Needed: 800,000 a year, four for each small drone. The part keeps a motor down in its plastic cup and is fitted by hand without tools.

All heights are from the top face of the motor's can, on its axis.

- Motor: can 7 mm across, 2.6 g; a 0.8 mm shaft rises from its middle.
- Cup: mouth 1.3 mm below the datum, 9.1 mm across outside, growing to 9.2 mm at 5.2 mm below.
- Two opposite ramps on the cup, 2.6 mm wide, have flat undersides 5.2 mm below the datum and reach out to a radius of 5.3 mm.
- A propeller hub, 4.2 mm across, turns with its lower face 1.3 mm above the datum.
- Loads: 0.2 N of lift, and the motor's 0.025 J when the craft falls 1 m onto its top.
- The mould should need no slide.

Two loops that snap over the ramps hold the motor with one push. PP suits them because it bends far without cracking.

The cap is a ring 9.4 mm across. Its 0.9 mm top rests on the can and stops 0.4 mm under the hub, and a 5.2 mm hole leaves the shaft free.

Each loop is 5 mm wide, with a 3 mm window for the 2.6 mm ramp. The 1.2 mm high bar at its end lies 0.2 mm below the ramp's underside and catches it by about 0.4 mm. Passing the ramp bends the legs by that much over 4.2 mm. They are 0.92 mm thick, but follow the ring's curve, which makes them 1.4 mm deep in the direction of bending: 1.5 x 1.4 x 0.38 / 4.2² = 4.5% strain, once, which PP takes.

The fall decides how the legs join the ring. A shoulder that sloped in from 0.4 mm below the ring's underside would thin them to 0.5 mm there. Four such necks, 1 mm wide, would yield at 4 x 0.5 x 1 x 25 = 50 N. To stop the motor in the fall they would have to stretch by 0.025 J / 50 N = 0.5 mm, as much as they are thick, and could tear. So the shoulder's outer edge lies 0.5 mm above the ring's underside. The necks are as thick as the legs, which yield at 4 x 0.92 x 1 x 25 = 92 N and share a stretch of 0.27 mm over their 4.2 mm, or 6%. A 0.15 mm bevel breaks the sharp corner inside, where a tear would start, and stays clear of the cup's mouth.

The loops lean out by 3 degrees. They start easily over the cup, and the mould's core can stand inside them and meet the cavity through the windows, so no slide is needed.

CAD program (build123d, mm):

```python
"""Motor cap. Drawn about the motor's axis, at its height over the floor on which the drone stands. The brief's datum, the top face of the can, is at z = 18.6."""

import math
from build123d import *

WALL = 0.92
DRAFT = 0.6
CAP_D, CAP_Z, CAP_TOP_Z, CAP_HOLE_D, CAP_EDGE_R = 9.4, 17.4, 19.5, 5.2, 1.0
LOOP_W, LOOP_WINDOW, LOOP_Z, LOOP_BAR, LOOP_LEAN = 5, 3, 12, 1.2, 3
MOTOR_D = 7
MOTOR_TOP_Z = 18.6


def drafted(sketch, z0, z1, angle=DRAFT):
    """The sketch, true to size at z0, drawn to z1. It narrows on the way by the angle, or widens if that is negative."""
    solids = []
    for face in sketch.faces():
        prism = Solid.extrude(face.moved(Location((0, 0, z0))), (0, 0, z1 - z0))
        walls = [f for f in prism.faces() if abs(f.normal_at().Z) < 0.5]
        solids.append(prism.draft(walls, Plane((0, 0, z0), z_dir=(0, 0, z1 - z0)), angle) if angle else prism)
    return Part(solids)


def pads(size, *centres, r=0):
    with BuildSketch() as sketch:
        with Locations(*centres or [(0, 0)]):
            RectangleRounded(*size, r) if r else Rectangle(*size)
    return sketch.sketch


def loop_radius(z):
    """The inside of the cap's loops, which lean out toward their ends."""
    return CAP_D / 2 + (CAP_Z - z) * math.tan(math.radians(LOOP_LEAN))


r, bore = CAP_D / 2, MOTOR_D / 2 + 0.08
with BuildPart() as cap:
    with BuildSketch(Plane.XZ) as section:
        Polygon((CAP_HOLE_D / 2, MOTOR_TOP_Z), (bore, MOTOR_TOP_Z), (bore, CAP_Z + 0.25), (bore + 0.25, CAP_Z), (r, CAP_Z), (r - 0.03, CAP_TOP_Z), (CAP_HOLE_D / 2, CAP_TOP_Z), align=None)
        fillet(section.vertices().group_by(Axis.Y)[-1].sort_by(Axis.X)[-1], CAP_EDGE_R)
    revolve(axis=Axis.Z)
    # Two loops, each a pair of legs and a bar that snaps under a ramp of the cup.
    # The legs keep their thickness up to the ring, and a bevel breaks the corner inside
    with BuildPart() as loops:
        with BuildSketch(Plane.XZ):
            Polygon((r - 0.5, CAP_Z), (r - 0.15, CAP_Z), (loop_radius(CAP_Z - 0.15), CAP_Z - 0.15), (loop_radius(LOOP_Z), LOOP_Z), (loop_radius(LOOP_Z) + WALL, LOOP_Z), (r + WALL, CAP_Z + 0.5), (r - 0.5, MOTOR_TOP_Z + 0.3), align=None)
        revolve(axis=Axis.Z)
        add(drafted(pads((LOOP_W, 2 * CAP_D)), LOOP_Z, CAP_TOP_Z), mode=Mode.INTERSECT)
        add(drafted(pads((LOOP_WINDOW, 2 * CAP_D)), LOOP_Z + LOOP_BAR, CAP_TOP_Z, -DRAFT), mode=Mode.SUBTRACT)

result = cap.part
```
